- This piece closes the front of a small electric cylinder, carries the rod's bush and is the face by which the whole cylinder is mounted.
- Positions are from the axis and the barrel's front face, forward positive.
- Barrel: 20 mm square, bore 12; M2 threads 6.3 deep at (±7.7, ±4), for screws M2 x 8 with 3.8 mm heads; a 2 mm dowel stands out 2 at (0, -8).
- Machine bracket: flat, with a 13 mm centring hole and M2 clearance holes on a 15.4 square. Nothing else may stand out against it.
- Bush to hold: 8 x 10 x 8 mm, from -2 to 6. An 8 mm rod slides in it.
- A rubber ring, 11.6 x 8.4, is bonded to the inner end and stops the piston.
- Two 4 mm round switches must slide in from the front at x = ±3.25, 8.7 up.
- 113 N along the axis, both ways. 800 pieces a year.

All the thrust leaves the cylinder here, through four screws to the barrel at 28 N each. A 5 mm plate of 6061-T6, milled from square bar in two set-ups, carries that.

An 11.97 mm spigot, 2 long, centres the cap in the barrel. It is cut in the same set-up as the 10 mm bush seat, so the rod runs true to the bore. The seat is 8 mm deep and ends at a 1 mm lip of 8.5 mm bore, which backs the bush and clears the rod. In front, a 13 mm pilot, 2 high, enters the bracket.

The barrel screws sit in counterbores 4 mm wide and 2.5 deep, which sink their 2 mm heads and leave 2.5 mm under them. Wider ones would thin the 0.3 mm wall outside them. The mounting holes are tapped M2 right through. Two U notches, 4.4 mm wide, pass the switches.

CAD program (build123d, mm):

```python
"""Front cap."""

import math
from build123d import *

FRAME = 20
CORNER_R = 2
EDGE = 0.2  # edge break
LEAD_IN = 0.3  # chamfer of bores and spigots
HOLE_PITCH = 15.4  # NEMA 8 hole square
TIE_HEIGHT = 8  # between the upper and lower screws that hold the cap to the barrel
SLIP = 0.03  # clearance of a spigot in its bore
M2 = 2
M2_CLEAR = 2.2
M2_MOUTH = 2.3  # countersink of a tapped hole
HEAD_ROOM = 4
DOWEL_D = 2  # m6, a snug fit in the barrel's H7 hole, and shut in by the cap
DOWEL_FIT = 0.03  # loose in the cap
DOWEL_ROOM_DEEP = 2.3
DOWEL_DRILL = 1.85
DOWEL_DRILL_PAST = 0.6
DOWEL_DROP = 8  # below the axis
BORE = 12
GROOVE_PITCH = 6.5
GROOVE_UP = 8.6
CAP_T = 5
PILOT_D = 13
PILOT_H = 2
LIP_D = 8.5
SPIGOT_H = 2
NOTCH_W = 4.4
NOTCH_UP = 8.7
CAP_SINK = 2.5
BUSH_OD = 10
BUSH_L = 8
CORNER_HOLES = [(sx * HOLE_PITCH / 2, sy * HOLE_PITCH / 2) for sx, sy in ((-1, 1), (1, 1), (1, -1), (-1, -1))]
TIE_HOLES = [(x, math.copysign(TIE_HEIGHT / 2, y)) for x, y in CORNER_HOLES]
GROOVES = [(-GROOVE_PITCH / 2, GROOVE_UP), (GROOVE_PITCH / 2, GROOVE_UP)]
NOTCHES = [(x, NOTCH_UP) for x, _ in GROOVES]
CAP_DOWEL = (0, -DOWEL_DROP)
LOW = (Align.CENTER, Align.CENTER, Align.MIN)


def half_section(points):
    """Sketch of a turned outline, from (diameter, z) points."""
    with BuildSketch(Plane.XZ) as section:
        with BuildLine():
            Polyline([(d / 2, z) for d, z in points], close=True)
        make_face()
    return section.sketch


def frame_square():
    with BuildSketch() as square:
        RectangleRounded(FRAME, FRAME, CORNER_R)
    return square.sketch


def switch_notches(z, places, width):
    """The two U notches in line with the barrel's grooves."""
    with BuildSketch(Plane.XY.offset(z)) as notches:
        with Locations(places):
            Circle(width / 2)
            Rectangle(width, width, align=(Align.CENTER, Align.MIN))
    return notches.sketch


top = CAP_T + PILOT_H
spigot = BORE - SLIP
with BuildPart() as cap:
    extrude(frame_square(), CAP_T)
    extrude(switch_notches(0, NOTCHES, NOTCH_W), CAP_T, mode=Mode.SUBTRACT)
    chamfer(cap.edges().group_by(Axis.Z)[0] + cap.edges().group_by(Axis.Z)[-1], EDGE)
    hub = [(0, -SPIGOT_H), (spigot - 2 * LEAD_IN, -SPIGOT_H), (spigot, LEAD_IN - SPIGOT_H), (spigot, 0), (PILOT_D, CAP_T),
           (PILOT_D, top - LEAD_IN), (PILOT_D - 2 * LEAD_IN, top), (0, top)]
    revolve(half_section(hub), Axis.Z)
    seat = [(0, -SPIGOT_H), (BUSH_OD + 2 * LEAD_IN, -SPIGOT_H), (BUSH_OD, LEAD_IN - SPIGOT_H), (BUSH_OD, BUSH_L - SPIGOT_H),
            (LIP_D, BUSH_L - SPIGOT_H), (LIP_D, top), (0, top)]
    revolve(half_section(seat), Axis.Z, mode=Mode.SUBTRACT)
    with Locations(Plane.XY.offset(CAP_T)):
        with Locations(CORNER_HOLES):  # mounting holes, M2 on the NEMA 8 square
            CounterSinkHole(M2 / 2, M2_MOUTH / 2, CAP_T, 90)
        with Locations(TIE_HOLES):
            CounterBoreHole(M2_CLEAR / 2, HEAD_ROOM / 2, CAP_SINK, CAP_T)
    with Locations(CAP_DOWEL):
        Cylinder((DOWEL_D + DOWEL_FIT) / 2, DOWEL_ROOM_DEEP, align=LOW, mode=Mode.SUBTRACT)
        Cylinder(DOWEL_DRILL / 2, DOWEL_ROOM_DEEP + DOWEL_DRILL_PAST, align=LOW, mode=Mode.SUBTRACT)

result = cap.part
```
